- The point of a robot's ski pole: it must bite in hard snow and ice and not slip as the leg pushes.
- It is bonded into a turned aluminium end piece, 18 mm across, with an 8 mm hole 22 mm deep.
- Push in use: 49 N. A jammed pole can load the point sideways with 228 N.
- It also strikes stones and concrete, and stays wet between sessions, at -20 to 40 °C.
- People handle the robot, so the end should not be needle-sharp.
- Four are needed a year, besides spares.

Ice and stones blunt soft metal, so the spike is stainless 420, hardened after turning. It does not rust like plain tool steel, and it is blackened.

It is a plain pin, 7.95 mm across, which leaves 0.05 mm in the hole for adhesive. Half its 44 mm length sits in the hole and half stands out. The 22 mm that stand out reach past a crust of soft snow.

The sideways load bends it where it leaves the end piece: 228 N × 22 mm = 5.0 N m, on a section modulus of 49 mm³, is about 100 MPa. That is low for hardened steel.

The last 4 mm taper to a flat of 2 mm. The flat's edge bites, does not chip as a sharp point would, and is safer to handle.

CAD program (FreeCAD, mm):

```python
"""Pole spike."""

import FreeCAD as App
import Part
from FreeCAD import Vector

BOND = 0.05  # play of a bonded seat, a bush or a dowel's mating hole
EDGE = 0.5  # lead-in on turned corners
SPIKE_D = 8
SPIKE_OUT = 22
SPIKE_IN = 22

radius = (SPIKE_D - BOND) / 2

lead_in = Part.makeCone(radius - EDGE, radius, EDGE, Vector(0, 0, -SPIKE_IN))
shank = Part.makeCylinder(radius, SPIKE_IN + SPIKE_OUT - 4 - EDGE, Vector(0, 0, -SPIKE_IN + EDGE))
tip = Part.makeCone(radius, 1, 4, Vector(0, 0, SPIKE_OUT - 4))

result = shank.multiFuse([lead_in, tip]).removeSplitter()
Part.show(result)
```
